Please design the lower end closure of a mains-powered curtain motor; we build 50,000 a year.

It closes an aluminium tube, 52 x 70 mm outside with bulged sides, 10 mm corners and a 1.6 mm wall. Datum: centre of the tube's end, x across the 52, y across the 70 and z into the tube, right-handed. Screw channels for ST2.9 lie at (±15.6, ±27.6). The one at (15.6, -27.6) holds an earth screw that stands 3.4 mm out of the tube. Guide rails stand inside at x ±1.75 to ±3.15, at y ±31 and beyond.

Connector faces stand 20.4 mm beyond the tube's end: a mains inlet, 16 x 24 mm, centred at (8.4, 0), and two jacks filling 12.8 x 27.8 mm round (-10, -7.1). A programming button at (-12.4, 12.4) needs pin access, and a 2.9 mm light pipe comes out at (-14.4, 18.9). A 2.4 GHz antenna lies inside. Two circuit boards, 44 mm wide here and with their carrier between them, reach 18 mm beyond the tube's end at x ±16.4 to ±18. Expect 30 N knocks in a dry room.

The antenna rules out metal and the mains inlet calls for a flame-retardant plastic, so the cap is moulded in ABS V0.

It is 21 mm long, which leaves the connector faces 0.6 mm below its end. The end wall is 2.4 mm thick. Both jacks share one window, and a 3.2 mm bar parts it from the inlet's. Each window has 0.4 mm of play a side and a lead-in on its inner face, so the cap finds the connectors as it closes.

A 3 mm spigot with 0.2 mm of play centres the cap in the tube. It is broken into six lengths to miss the channels and rails. Two diagonal screws sit at the bottom of deep wells, so short screws reach the channels. A 7.4 mm relief, 4.5 mm deep, clears the earth screw. The outside stands 0.5 mm proud of the tube at the joint, which hides a small mismatch, and tapers by 1.5 degrees for release.

CAD program (build123d, mm):

```python
"""Bottom cap. Z = 0 is its outer end face and Z runs toward the tube, whose end, the brief's datum, lies at Z = 21."""

from math import cos, radians, sin
from build123d import *

WIDTH = 70
DEPTH = 52
SIDE_R, END_R, CORNER_R = 100, 200, 10
SHELL_WALL = 1.6
CHANNEL_X = 15.6
CHANNEL_Y = 27.6
CAP_PROUD = 0.5
BOTTOM_CAP_H = 21
LIP_H, LIP_WALL, LIP_PLAY = 3, 1.2, 0.2  # spigot
WALL, DRAFT = 2, 1  # mouldings
FINE_DRAFT = 0.6  # cavity and screw wells
LEAD_IN = 0.4  # at the windows and the spigot's tip
CLEAR_D = 3.3
BOARD_X = 16.4
END_WALL, END_EDGE_R, BOTTOM_DRAFT = 2.4, 2, 1.5
JACK_YS = (-14.4, 0.2)
JACK_W = 13.2
JACK_H = 12.8
BUTTON_Y, BUTTON_RISE, LED_Y, LED_RISE = 12.4, 4, 18.9, 2
PIPE_D = 2.9
INLET_W = 24
INLET_H = 16
INLET_X = BOARD_X - INLET_H / 2
WINDOW_PLAY = 0.8
BOTTOM_SCREWS = [(CHANNEL_X, CHANNEL_Y), (-CHANNEL_X, -CHANNEL_Y)]
EARTH_AT, EARTH_RELIEF_D, EARTH_RELIEF_H = (CHANNEL_X, -CHANNEL_Y), 7.4, 4.5


def polar(radius, angle):
    return radius * cos(radians(angle)), radius * sin(radians(angle))


def body_outline(grow=0):
    """The shell's section, with bulged sides and round corners, moved outward by grow."""
    with BuildSketch() as section:
        Rectangle(2 * DEPTH, 2 * WIDTH)
        for radius, size, start in ((SIDE_R, DEPTH, 0), (END_R, WIDTH, 90)):
            for angle in (start, start + 180):
                with Locations(Location(polar(radius - size / 2, angle), angle)):
                    Circle(radius + grow, mode=Mode.INTERSECT)
        fillet(section.vertices(), CORNER_R + grow)
    return section.sketch


def lip_outline():
    """The spigot of a cap, in six lengths that miss the shell's rails and channels."""
    with BuildSketch() as lip:
        Rectangle(DEPTH, 44)
        with GridLocations(16, 0, 2, 1):
            Rectangle(7, WIDTH)
        add(body_outline(-SHELL_WALL - LIP_PLAY), mode=Mode.INTERSECT)
        add(body_outline(-SHELL_WALL - LIP_PLAY - LIP_WALL), mode=Mode.SUBTRACT)
    return lip.sketch


def spigot():
    """The lip of a cap, standing on Z = 0, with a lead-in round its tip."""
    with BuildPart() as lip:
        add(prism(lip_outline(), 0, LIP_H, DRAFT))
        add(prism(body_outline(LIP_H - LEAD_IN - SHELL_WALL - LIP_PLAY), 0, LIP_H, 45), mode=Mode.INTERSECT)
    return lip.part


def prism(sketch, start, end, taper=0):
    """A sketch extruded from one height to another; taper is the draft by which it narrows on the way."""
    way = Vector(0, 0, 1 if end > start else -1)
    solids = []
    for face in sketch.faces():
        with BuildPart() as feature:
            extrude(face.moved(Pos(Z=start)), abs(end - start), dir=way)
            if taper:
                draft(feature.faces().filter_by(Axis.Z, reverse=True), Plane((0, 0, start), z_dir=way), taper)
        solids.append(feature.solid())
    return Part(solids)


def rod(diameter, start, end, taper=0, at=(0, 0)):
    """A round boss or core."""
    with BuildSketch() as section:
        with Locations(at):
            Circle(diameter / 2)
    return prism(section.sketch, start, end, taper)


def funnel(bore, mouth, way):
    """The lead-in of a bore of any section; way is +1 where the bore goes up from its mouth."""
    return prism(offset(bore, LEAD_IN, kind=Kind.INTERSECTION, mode=Mode.PRIVATE), mouth, mouth + way * 1.5 * LEAD_IN, 45)


def socket_windows():
    """The windows of the mains inlet and of the two modular jacks."""
    with BuildSketch() as windows:
        with Locations((INLET_X, 0)):
            RectangleRounded(INLET_H + WINDOW_PLAY, INLET_W + WINDOW_PLAY, 3.4)
        with Locations((JACK_H / 2 - BOARD_X, sum(JACK_YS) / 2)):
            RectangleRounded(JACK_H + WINDOW_PLAY, JACK_YS[1] - JACK_YS[0] + JACK_W + WINDOW_PLAY, 0.7)
    return windows.sketch


inside = -SHELL_WALL - LIP_PLAY - LIP_WALL
with BuildPart() as cap:
    add(prism(body_outline(CAP_PROUD), BOTTOM_CAP_H, 0, BOTTOM_DRAFT))
    fillet(cap.edges().group_by(Axis.Z)[0], END_EDGE_R)
    add(prism(body_outline(inside), BOTTOM_CAP_H, END_WALL, FINE_DRAFT), mode=Mode.SUBTRACT)
    with Locations((0, 0, BOTTOM_CAP_H)):
        add(spigot())
    # Wells for the two screws
    for at in BOTTOM_SCREWS:
        add(rod(8.6, BOTTOM_CAP_H, END_WALL, -FINE_DRAFT, at))
        add(rod(6, BOTTOM_CAP_H - WALL, 0, -FINE_DRAFT, at), mode=Mode.SUBTRACT)
        add(rod(CLEAR_D + 0.2, BOTTOM_CAP_H - WALL, BOTTOM_CAP_H, 0, at), mode=Mode.SUBTRACT)
    # Room for the earth screw
    add(rod(EARTH_RELIEF_D, BOTTOM_CAP_H, BOTTOM_CAP_H - EARTH_RELIEF_H, DRAFT, EARTH_AT), mode=Mode.SUBTRACT)
    # Mains inlet, modular jacks, pin hole of the programming button, light pipe
    add(funnel(socket_windows(), END_WALL, -1), mode=Mode.SUBTRACT)
    with BuildSketch():
        add(socket_windows())
        with Locations((BUTTON_RISE - BOARD_X, BUTTON_Y)):
            Circle(1.25)
        with Locations((LED_RISE - BOARD_X, LED_Y)):
            Circle(PIPE_D / 2 + 0.05)
    extrude(amount=END_WALL, mode=Mode.SUBTRACT)

result = cap.part
```
